This is the load-bearing tube of a worn extra arm, between its root and its elbow.

Take the root as datum and measure along the limb. The tube sits between two shoulders, at 36 and 186 mm. From each shoulder an eight-sided plug reaches 12 mm into it: 85.2 mm across flats at the root and 78.8 mm at the elbow, both with corners rounded to about 31 mm. A skin 1 mm thick goes on afterwards, and must then finish level with a 90 mm neighbour at the root and within 84 mm at the elbow. The middle stays open for a 4 mm cord tube.

A 10 N knock at the hand bends the root end with about 4.5 N m. Weight matters, since all of it hangs from the chest. Dry, indoors, ten a year.

A wide tube is stiff even in a weak material, so I use 1 mm card, cut flat and rolled on a tapered mandrel. As a closed tube of about 43 mm radius its section modulus is π × 43² × 1 = 5,800 mm³, and 4,500 N mm gives only 0.8 MPa.

It is 150 mm long and tapers from 88 to 81 mm across flats, which leaves the skin its 1 mm at the root. Inside, it clears each plug by 0.1 mm at the tightest place, enough for glue. The eight folds are rounded to 32 mm, so the card bends without cracking, and the plugs' flats still key it against turning.

The blank meets in one straight seam along the middle of the back flat, with a 0.4 mm gap. The skin has to close that seam. Until it is on, the tube is weak in twist.

The part in CadQuery (millimetres):

```python
"""Upper arm core."""

import math

import cadquery as cq


class Limb:
    """A tapered eight-sided card tube: where it starts and ends, its half width there, and the radius of its folds."""

    def __init__(self, start, end, half_start, half_end, fold):
        self.start = start
        self.end = end
        self.half_start = half_start
        self.half_end = half_end
        self.fold = fold

    def half(self, x):
        return self.half_start + (self.half_end - self.half_start) * (x - self.start) / (self.end - self.start)


CARD = 1
FACETS = 8
SEAM_GAP = 0.4
UPPER = Limb(36, 186, 44, 40.5, 32)


def octagon(half):
    """The corners of the tube's section, with flats square to Y and Z."""
    radius = half / math.cos(math.pi / FACETS)
    angles = [(2 * i + 1) * math.pi / FACETS for i in range(FACETS)]
    return [(radius * math.cos(a), radius * math.sin(a)) for a in angles]


def tube(limb, start, end, grow):
    """The limb's solid, grown outward from the outside of its card."""
    return (
        cq.Workplane("YZ", origin=(start, 0, 0))
        .polyline(octagon(limb.half(start) + grow))
        .close()
        .workplane(offset=end - start)
        .polyline(octagon(limb.half(end) + grow))
        .close()
        .loft(ruled=True)
        .edges("not(<X or >X)")
        .fillet(limb.fold + grow)
    )


limb = UPPER

seam = cq.Workplane("XY").box(2 * limb.end + 2, 2 * limb.half_start, SEAM_GAP, centered=(True, False, True))

result = (
    tube(limb, limb.start, limb.end, 0)
    .cut(tube(limb, limb.start - 1, limb.end + 1, -CARD))
    .cut(seam)
)
```
